A fitter sets a robot's wrist to zero by eye, and needs a fixed mark to line it up with. The wrist swings inside a fork. On its flank is a groove 3 mm wide, which at zero points straight along the arm. On the fork's nose, beside it, is a milled pad about 15 mm wide and 24 high, with two M4 threads 14 mm apart, one above and one below the groove's level. From the line through those threads, the grooved flank is 23 mm to one side, and other parts of the wrist swing past at 15 mm. The mark must survive knocks and spatter, and be replaceable. 300 a year.

This is a small plate with a notch that faces the groove. I cut it by laser from 4 mm S235, which stands a knock that would bend thin sheet.

It is 14 by 24 mm, to suit the pad. Its edge is then 7 mm from the screw line, and 8 mm clear of the parts that swing past. The notch is in the edge towards the wrist, midway between the screws. It is 6 mm wide at its mouth, 2.8 mm deep, and runs to a point with a 0.5 mm radius, so the eye has a definite centre to line up with the groove.

Two 4.5 mm holes, drilled in a jig, take the M4 screws. The outer corners are rounded by 1 mm, and the piece is tumbled and painted.

CAD program (build123d, mm):

```python
"""Zero mark. It lies flat here: z = 0 is its face on the fork's pad, the origin is midway between the screws, y is up on the robot, and the wrist is towards -x."""

import math
from typing import NamedTuple
from build123d import *

FORE = 1045  # the elbow's axis to the wrist centre, along the forearm
BREAK = 0.4  # off open cut edges
POINT = math.tan(math.radians(20))  # 140 degree drill point
PITCHES = {3: 0.5, 4: 0.7, 5: 0.8, 6: 1, 8: 1.25, 10: 1.5, 12: 1.75}
TAP_DRILL = {3: 2.5, 4: 3.3, 5: 4.2, 6: 5, 8: 6.8, 10: 8.5, 12: 10.2}
CLEAR = {3: 3.4, 4: 4.5, 5: 5.5, 6: 6.6, 8: 9, 10: 11, 12: 13.5}
COUNTERBORE = {3: 6.5, 4: 8, 5: 10, 6: 11, 8: 15}
SUNK_HEAD = 2.24  # ISO 10642, times the thread


def front(x, y=0, z=0):
    return Plane((x, y, z), (0, 1, 0), (1, 0, 0))


def outline(points):
    """A sketch through corners (x, y); a third number rounds that corner."""
    turning = sum(a[0] * b[1] - b[0] * a[1] for a, b in zip(points, [*points[1:], points[0]]))
    with BuildSketch() as sketch:
        Polygon(*[p[:2] for p in points[:: 1 if turning > 0 else -1]], align=None)
        for x, y, radius in (p for p in points if len(p) == 3):
            fillet(sketch.vertices().sort_by_distance((x, y, 0))[0], radius)
    return sketch.sketch


def turned(profile, on=Plane.XY):
    """A profile of (radius, height), revolved about the normal of a plane."""
    with BuildPart() as part:
        with BuildSketch(Plane(on.origin, on.x_dir, -on.y_dir)):
            add(outline(profile))
        revolve(axis=Axis(on.origin, on.z_dir))
    return part.part


class Holes(NamedTuple):
    """Holes into a face: drilled, tapped, reamed or spot-faced; head is a counterbore (d, depth) or a countersink (d, 0)."""

    face: Plane
    at: list
    d: float
    depth: float
    kind: str = "drilled"
    through: bool = True
    head: tuple = ()

    def drilled(self):
        """Diameter and full depth of the drill."""
        if self.kind == "tapped":
            return TAP_DRILL[self.d], self.depth + (0 if self.through else 3 * PITCHES[self.d])
        if self.kind == "reamed":
            return round(self.d) - 0.2, self.depth + (0 if self.through else 1.5)
        return self.d, self.depth

    def broken(self):
        """For holes that stay open to the hand: with the edge of their mouths broken."""
        return self._replace(head=(self.d + 2 * BREAK, 0))

    def exits(self, wall):
        """The same for their far ends, beyond a wall."""
        return Holes(*from_behind(self.face.offset(-wall), self.at), self.drilled()[0], 2, head=self.broken().head)

    def cut(self):
        r, (core, deep) = self.d / 2, self.drilled()
        mouth = [(0, 0), (r, 0)]
        if self.head:
            wide, sunk = self.head[0] / 2, self.head[1]
            mouth = [(0, 0), (wide, 0), *([(wide, -sunk), (r, -sunk)] if sunk else [(r, r - wide)])]
        step = [(core / 2, -self.depth), (core / 2, -deep)] if deep > self.depth else []
        hole = turned([*mouth, (r, -self.depth), *step, (0, -deep - (0 if self.through else POINT * core / 2))])
        return [hole.moved(place) for place in self.places()]

    def places(self, under=0):
        return [self.face.location * Pos(x, y, -under) for x, y in self.at]

    def threads(self):
        return [{"male": False, "d": self.d, "pitch": PITCHES[self.d], "from": list(a.position), "to": list(b.position)} for a, b in zip(self.places(), self.places(self.depth))]


def from_behind(face, at):
    return Plane(face.origin, face.x_dir, -face.z_dir), [(x, -y) for x, y in at]


class Bolts(NamedTuple):
    """A pattern of screws: the face under their heads, thread, length and grip."""

    seat: Plane
    at: list
    d: int
    length: float
    grip: float

    def clear(self, sunk=0):
        return Holes(self.seat.offset(sunk), self.at, CLEAR[self.d], self.grip + sunk, head=(COUNTERBORE[self.d], sunk) if sunk else ())

    def countersunk(self):
        return Holes(self.seat, self.at, CLEAR[self.d], self.grip, head=(SUNK_HEAD * self.d, 0))

    def tapped(self, through=0):
        depth = through or math.ceil(self.length - self.grip + 1.5 * PITCHES[self.d])
        return Holes(self.seat.offset(-self.grip), self.at, self.d, depth, "tapped", bool(through))

    def reverse(self):
        """The clearance holes, drilled from the side of the joint."""
        return Holes(*from_behind(self.seat.offset(-self.grip), self.at), CLEAR[self.d], self.grip)

    def seen_from(self, place):
        """The same screws in the frame of a piece that stands at place."""
        return self._replace(seat=Plane(place.inverse() * self.seat.location))

    def placed(self, place):
        return self._replace(seat=Plane(place * self.seat.location))

    def places(self, link=Location()):
        return [link * self.seat.location * Pos(x, y) for x, y in self.at]


def machine(features):
    """Cuts these features from the part that is being built."""
    for feature in features:
        add(feature.cut(), mode=Mode.SUBTRACT)


FORK_R = 65
MARK = front(FORE + FORK_R + 3, 61)
MARK_BOLTS = Bolts(MARK.offset(4), [(0, 7), (0, -7)], 4, 10, 4)
MARK_HOLES = MARK_BOLTS.seen_from(MARK.location).clear()


def zero_mark_flat():
    """A pointer with a notch, by which the wrist is set to zero."""
    return outline([(-7, -12, 1), (7, -12, 1), (7, 12, 1), (-7, 12, 1), (-7, 3), (-4, 0, 0.5), (-7, -3)])


with BuildPart() as part:
    extrude(zero_mark_flat(), MARK_BOLTS.grip)
    machine([MARK_HOLES])

result = part.part
```
